The electronics housing of a pool robot is a tube lying across the frame. This cap closes its far end. Angles run from aft over the top, about the tube's axis.
- Tube: 200 mm outside; sealing bore 179 mm, 28 mm deep, with a 3 mm lead-in. Its end has four M4 threads on a 190 mm circle, at 0, 90, 180 and 270°.
- Three M5 tie rods arrive on a 216 mm circle at 100, 220 and 340°, and take nuts outside.
- The tube's end is flush with a side wall. That wall is solid on the 216 mm circle at 30 and 210°.
- A vent plug with an M12 x 1.5 stud, 12 mm long, sits on the axis.
- 0.1 MPa outside, or 0.03 MPa inside.
- Cap and tube must come off together, without levers.
- Chlorinated water; one a year.

Outside pressure pushes the cap home with 0.1 × 25,200 mm² = 2.5 kN, so the floor matters more than the screws. An 8 mm floor over a 164 mm recess sees about 13 MPa, roughly doubled at the central port. That is far below the yield of 6061-T6.

It is turned from aluminium and anodised. The 26 mm spigot has 0.1 mm of play and two grooves for 3 mm O-rings, 2.4 mm deep from the bore, which squeezes them by about a fifth.

The flange is 230 mm across and 12 mm thick. All screw and rod holes lie in it, outside the seals, so none can leak into the housing.

Two M5 threads at 30 and 210° take jacking screws. They push on the side wall and start cap and tube off together, once the rods' nuts are removed.

The part in FreeCAD (millimetres):

```python
"""Far cap. Carries no lead. With the tie rods' nuts off, two M5 screws in its jacking threads bear on the side plate and draw cap and tube as one off the electronics.
X points aft, Y down and Z out of the tube, from the flange's inner face."""

import math
import FreeCAD as App
import Part
from FreeCAD import Vector

CLEAR = {2.5: 2.7, 3: 3.4, 4: 4.5, 5: 5.5}
PORT = 12
FAR_SEAT = 179
FLANGE_D, FLANGE_T = 230, 12
HULL_SPIGOT_L, HULL_SPIGOT_WALL, HULL_GROOVE_DEPTH, HULL_GROOVE_W = 26, 7.5, 2.4, 4  # wall and depth from the sealing bore
HULL_RINGS = (9, 18)
FAR_FLOOR, FAR_PCD, FAR_SCREWS = 8, 190, 4  # the far cap is pushed in and screwed to the tube's end, outside the seals
FLANGE_PCD = 216
ROD_ANGLES = (100, 220, 340)
JACK_ANGLES = (30, 210)


def polar(r, angle):
    return r * math.cos(math.radians(angle)), r * math.sin(math.radians(angle))


def section(points, corner_r):
    """Half the section of a round piece, from (diameter, z). The corner between the last point and the first is rounded inwards."""
    points = [Vector(d / 2, 0, z) for d, z in points]
    middle = Vector(points[0].x, 0, points[-1].z) + Vector(*polar(corner_r, 45)[:1], 0, polar(corner_r, 45)[1])
    arc = Part.Arc(points[-1], middle, points[0]).toShape()
    return Part.Face(Part.Wire(Part.makePolygon(points).Edges + [arc]))


def through(points, d, top):
    return [Part.makeCylinder(d / 2, top, Vector(x, y, 0)) for x, y in points]


ROD_HOLES, JACK_HOLES = ([polar(FLANGE_PCD / 2, a) for a in angles] for angles in (ROD_ANGLES, JACK_ANGLES))
FAR_HOLES = [polar(FAR_PCD / 2, 360 / FAR_SCREWS * k) for k in range(FAR_SCREWS)]


def hull_spigot(seat_d, floor, corner_r):
    """From the flange's inner face at z = 0 into the tube, and back along its bore to the floor."""
    land, groove, bore, half, length = seat_d - 0.1, seat_d - 2 * HULL_GROOVE_DEPTH, seat_d - 2 * HULL_SPIGOT_WALL, HULL_GROOVE_W / 2, HULL_SPIGOT_L
    grooves = [p for z in HULL_RINGS for p in ((land, half - z), (groove, half - z), (groove, -half - z), (land, -half - z))]
    return [(bore - 2 * corner_r, floor), (0, floor), (0, FLANGE_T),
            (FLANGE_D - 2, FLANGE_T), (FLANGE_D, FLANGE_T - 1), (FLANGE_D, 0.5), (FLANGE_D - 1, 0), (land, 0), *grooves, (land, 2 - length), (land - 1.4, -length),
            (bore + 1, -length), (bore, 0.5 - length), (bore, floor - corner_r)]


floor = FLANGE_T - FAR_FLOOR
cap = section(hull_spigot(FAR_SEAT, floor, 1), 1).revolve(Vector(0, 0, 0), Vector(0, 0, 1), 360)
holes = through([(0, 0)], PORT, FLANGE_T)
holes += through(FAR_HOLES, CLEAR[4], FLANGE_T)
holes += through([(x, -z) for x, z in ROD_HOLES], CLEAR[5], FLANGE_T)
holes += through([(x, -z) for x, z in JACK_HOLES], 5, FLANGE_T)

result = cap.cut(holes)
Part.show(result)
```
